Joins a finned heat sink to its cooling fan inside a laboratory instrument. The sink's rear face is 126 mm wide and 63 mm high and stands on a flat plate; its air passages lie within the middle 112 mm. The fan is 60 mm square with 4 mm corner radii and 25 mm thick, with holes at 50 mm pitch for 2.9 mm tapping screws, and its centre is 31.5 mm above the plate. Two M3 threads in the plate, 49 mm either side of the centre and 16 mm behind the sink, are free for fastening. The plate ends 50 mm behind the sink, and the fan with its screw heads must stay within it. The air is warm and dry, and the load is only the fan's 65 g. 200 a year.

The passage changes from a wide rectangle to a nearly round mouth within a short length. Powder-printed PA12 makes that in one piece without a mould, which suits 200 a year.

The duct is 20 mm long. With the 25 mm fan that makes 45 mm, leaving 5 mm for the screw heads before the plate's edge. Inside it runs from 112 x 56 mm at the sink to 56 x 56 mm, with 26 mm corner radii, at the fan. The floor is 3 mm thick at the sink and 3.5 mm at the fan; the slanting sides thin to 1.9 mm at the fan.

Four bosses, 7 mm wide and 10 mm deep with 2.3 mm holes, give the fan's tapping screws something to bite in. Two feet, 3 mm thick, spread beyond the narrowing body, so a screwdriver reaches the M3 screws from above. The feet are 20 mm long and end level with the fan's seat. Feet that ran 2 mm past it would clear the fan's rounded corners by only 0.2 mm, less than the 0.3 mm by which powder printing may stray. At 20 mm there is still 2.2 mm of foot behind the screw holes.

The part in CadQuery (millimetres):

```python
"""Duct. z runs from the sink to the fan and y points up; the origin is the middle of the sink's rear face, 31.5 mm above the plate."""

import cadquery as cq

SINK_W = 126
SINK_H = 63
SINK_LEG = 7
DUCT_L = 20
DUCT_FEET = [(-49, 16), (49, 16)]
FAN_PITCH = 50

duct = (
    cq.Workplane("XY")
    .rect(SINK_W, SINK_H)
    .workplane(offset=DUCT_L)
    .rect(SINK_H, SINK_H)
    .loft()
)

for x, z in DUCT_FEET:
    foot = cq.Workplane("XY", origin=(x * (0.6 + 8 / 7) / 2, (3 - SINK_H) / 2, 0)).box(
        abs(x) * (8 / 7 - 0.6), 3, DUCT_L, centered=(True, True, False)
    )
    duct = duct.union(foot)

inlet = cq.Sketch().rect(SINK_W - 2 * SINK_LEG, SINK_H - 7).vertices().fillet(6).reset()
outlet = cq.Sketch().rect(56, 56).vertices().fillet(26).reset()
passage = (
    cq.Workplane("XY")
    .placeSketch(
        inlet.moved(cq.Location((0, -0.5, 0))),
        outlet.moved(cq.Location((0, 0, DUCT_L))),
    )
    .loft()
)
duct = duct.cut(passage)

fan_screws = (
    cq.Workplane("XY", origin=(0, 0, DUCT_L))
    .rect(FAN_PITCH, FAN_PITCH, forConstruction=True)
    .vertices()
)
duct = duct.union(fan_screws.circle(7 / 2).extrude(-10, combine=False))
duct = duct.cut(fan_screws.circle(2.3 / 2).extrude(-10, combine=False))

foot_holes = (
    cq.Workplane("XZ", origin=(0, -SINK_H / 2, 0))
    .pushPoints(DUCT_FEET)
    .circle(3.6 / 2)
    .extrude(-3)
)
duct = duct.cut(foot_holes)

result = duct
```
